The nozzle piece sets how much air a vortex tube uses. It must take air from a ring-shaped chamber, spin it into the hot tube above, and lead the cold stream back down its own centre.

Depths count down from the flat seat in the housing that it presses against:
- Housing bore 22 mm. The hot tube's 11 mm bore opens in the seat's centre.
- Two opposite 8 mm holes, centred 5 mm down. Air comes in through one; the other is shut off from outside.
- An O-ring, 17.5 x 2.5, of 90 Shore A, pushes up on it at 12 mm.
- Below that, the end cap offers a 14.5 mm bore to 37.3 mm down, then 11 mm.
- The housing's lip is at 27. With the cap off, a fitter must be able to pull the piece out.

Flow: 1,000 to 1,300 L/min of free air at 7 bar gauge; supply up to 10.3 bar. Cold air may reach −16 °C. We make 1,500 a year.

The flow settles the nozzles. Six slots of 1.5 x 1.5 mm make 13.5 mm² and pass about 1,135 L/min at a discharge factor of 0.89. Five would pass about 945.

They are milled open into the top face with a stock cutter, and the housing's seat closes them. Each slot's outer wall is tangent to a recess 13.5 mm across and 2.5 deep, where the spin starts.

The 14 mm neck leaves a ring 4 mm wide for the incoming air. The head is 19 mm, so air reaches every slot. At 10.3 bar the larger flange is pushed down by (22² − 19²) x π/4 x 1.03 = 100 N. Air on the head's top face pushes down too. At full pressure in the slots and under the lands between them, that is up to (19² − 13.5²) x π/4 x 1.03 = 145 N. The recess sees about a third of the pressure, as the orifice has three times the slots' area: (13.5² − 7.5²) x π/4 x 0.34 = 34 N. So the O-ring has to hold up to about 280 N, or 4.5 N per millimetre of its 63 mm length. That is a lot for a 2.5 mm cord, even at 90 Shore A, and it is not yet proven. If the O-ring yields, the piece leaves its seat and air slips past the slots. So measure the flow at 10.3 bar: the slots alone pass about 1,600 L/min. If clearly more goes through, the O-ring needs more squeeze.

The cold stream leaves through a 7.5 mm orifice that widens to 10.5. The 14 mm stem ends 9 mm below the lip, enough to grip. Brass turns and mills quickly with little burr.

The part in build123d (millimetres):

```python
"""Generator: the nozzle piece. Z counts up from its flange's underside, 12 mm below the housing's seat."""

from build123d import *

LEAD_IN = 0.5
FIT = 0.08
PLENUM_D = 22
FLANGE_T, NECK_D, NECK_L, HEAD_D, HEAD_L, STEM_D, STEM_L = 2, 14, 5, 19, 5, 14, 24
NOZZLES, NOZZLE_W, NOZZLE_DEPTH, SWIRL_D, SWIRL_DEPTH = 6, 1.5, 1.5, 13.5, 2.5
ORIFICE_D, DIFFUSER_D, DIFFUSER_L = 7.5, 10.5, 22
GENERATOR_H = FLANGE_T + NECK_L + HEAD_L
UPWARD = (Align.CENTER, Align.CENTER, Align.MIN)


def boss(d, bottom, top, mode=Mode.ADD):
    with Locations((0, 0, bottom)):
        Cylinder(d / 2, top - bottom, align=UPWARD, mode=mode)


def bore(d, bottom, top):
    boss(d, bottom, top, Mode.SUBTRACT)


def taper(lower_d, upper_d, bottom, length, mode=Mode.ADD):
    with Locations((0, 0, bottom)):
        Cone(lower_d / 2, upper_d / 2, length, align=UPWARD, mode=mode)


def rims(piece, *circles):
    """The round edges at the given (diameter, height) pairs."""
    return [edge for edge in piece.edges().filter_by(GeomType.CIRCLE) for d, z in circles
            if abs(edge.radius - d / 2) < 0.001 and (edge.arc_center - Vector(0, 0, z)).length < 0.001]


with BuildPart() as generator:
    boss(STEM_D, -STEM_L, 0)
    boss(PLENUM_D - FIT, 0, FLANGE_T)
    boss(NECK_D, FLANGE_T, FLANGE_T + NECK_L)
    boss(HEAD_D, FLANGE_T + NECK_L, GENERATOR_H)
    chamfer(rims(generator, (STEM_D, -STEM_L)), LEAD_IN)
    bore(SWIRL_D, GENERATOR_H - SWIRL_DEPTH, GENERATOR_H)
    bore(ORIFICE_D, -STEM_L, GENERATOR_H)
    taper(DIFFUSER_D, ORIFICE_D, -STEM_L, DIFFUSER_L, Mode.SUBTRACT)
    with BuildSketch(Plane.XY.offset(GENERATOR_H)):  # each nozzle's outer wall is tangent to the recess
        with PolarLocations((SWIRL_D - NOZZLE_W) / 2, NOZZLES):
            Rectangle(NOZZLE_W, HEAD_D / 2, align=(Align.CENTER, Align.MIN))
    extrude(amount=-NOZZLE_DEPTH, mode=Mode.SUBTRACT)

result = generator.part
```
